The robot's face is a glossy black window in a white, ball-shaped head. Design that window; 120 a year.

All sizes are from the ball's centre. The head's shell is 126 mm in outside radius and 2.5 mm thick. Its opening is barrel-shaped, 210 mm wide and 120 mm high, with its middle 5 mm up. The window sits behind the shell and must hide the frame and boards inside.

Through it must show:
- two red eye lenses, chevrons with a 6 mm stroke, tips up, 28 mm to each side and 8 mm up. They stand flush with the window's outside;
- a camera at 44 mm up, its 6.4 mm barrel ending about 2 mm behind the window;
- two microphones at the same height, 9.5 mm to each side.

Visitors touch it, and staff wipe it with a damp cloth.

Black acrylic sheet brings its own gloss and hides what lies behind, so the face needs no paint. It is vacuum formed to a piece of a ball, then routed and drilled.

The outside radius is 123.35 mm: the shell's inside less 0.15 mm for glue. The wall is 2 mm. The piece is trimmed to 220 × 130 mm, and its back edge to a plane 46 mm ahead of the centre, which rounds off the corners. That laps the opening by 5 mm at its widest and highest points, for the bond.

Dark acrylic would dull the red eyes, so the lenses come right through. Their chevron cut-outs are 0.15 mm larger all round than the lenses. The camera also gets a clear hole, 7 mm for its 6.4 mm barrel. Each microphone has a 2 mm port.

The model, in FreeCAD:

```python
"""Visor."""

import math

import FreeCAD as App
import Part
from FreeCAD import Vector

SIDES = (1, -1)
BOND = 0.15
HEAD_R = 126
HEAD_WALL = 2.5
VISOR_HALF = 105
VISOR_HIGH = 60
VISOR_RISE = 5
VISOR_WALL, VISOR_LAP = 2, 5
EYE_X, EYE_Z, EYE_HALF, EYE_DROP, EYE_W = 28, 8, 16, 10, 6
CAMERA_Z = 44
CAMERA_HOLE = 7
MIC_X = 9.5
MIC_PORT = 2


def slab(x0, x1, y0, y1, z0, z1):
    return Part.makeBox(x1 - x0, y1 - y0, z1 - z0, Vector(x0, y0, z0))


def holes(places, d, reach):
    """Round holes along y at these places, `reach` to either side of them."""
    return [Part.makeCylinder(d / 2, 2 * reach, Vector(x, reach, z), Vector(0, -1, 0))
            for x, z in places]


def chevron(grow=0):
    w = EYE_W / 2 + grow
    slope = math.atan2(EYE_DROP, EYE_HALF)
    along = Vector(math.cos(slope), 0, -math.sin(slope))
    out = Vector(math.sin(slope), 0, math.cos(slope))
    tip = Vector(EYE_HALF, 0, -EYE_DROP)
    bend = Vector(0, 0, -EYE_W / math.cos(slope))  # centre of the rounded peak

    right = [
        bend + out * (EYE_W + w),
        tip + out * w,
        tip + along * w,
        tip - out * w,
        bend + out * (EYE_W - w),
    ]
    left = [Vector(-p.x, 0, p.z) for p in right]
    upper = bend + Vector(0, 0, EYE_W + w)
    lower = bend + Vector(0, 0, EYE_W - w)

    edges = [
        Part.Arc(left[0], upper, right[0]).toShape(),
        Part.LineSegment(right[0], right[1]).toShape(),
        Part.Arc(right[1], right[2], right[3]).toShape(),
        Part.LineSegment(right[3], right[4]).toShape(),
        Part.Arc(right[4], lower, left[4]).toShape(),
        Part.LineSegment(left[4], left[3]).toShape(),
        Part.Arc(left[3], left[2], left[1]).toShape(),
        Part.LineSegment(left[1], left[0]).toShape(),
    ]
    return Part.Face(Part.Wire(edges))


MICS = [(s * MIC_X, CAMERA_Z) for s in SIDES]
VISOR_R = HEAD_R - HEAD_WALL - BOND

half, high = VISOR_HALF + VISOR_LAP, VISOR_HIGH + VISOR_LAP
visor = Part.makeSphere(VISOR_R).cut(Part.makeSphere(VISOR_R - VISOR_WALL))
visor = visor.common(slab(-half, half, -200, -46, VISOR_RISE - high, VISOR_RISE + high))
for s in SIDES:  # the eyes shine through an inlaid lens, not through smoked acrylic
    eye = chevron(BOND).translated(Vector(s * EYE_X, 0, EYE_Z))
    visor = visor.cut(eye.extrude(Vector(0, -200, 0)))
for hole in holes([(0, CAMERA_Z)], CAMERA_HOLE, 200) + holes(MICS, MIC_PORT, 200):
    visor = visor.cut(hole)

result = visor
Part.show(result)
```
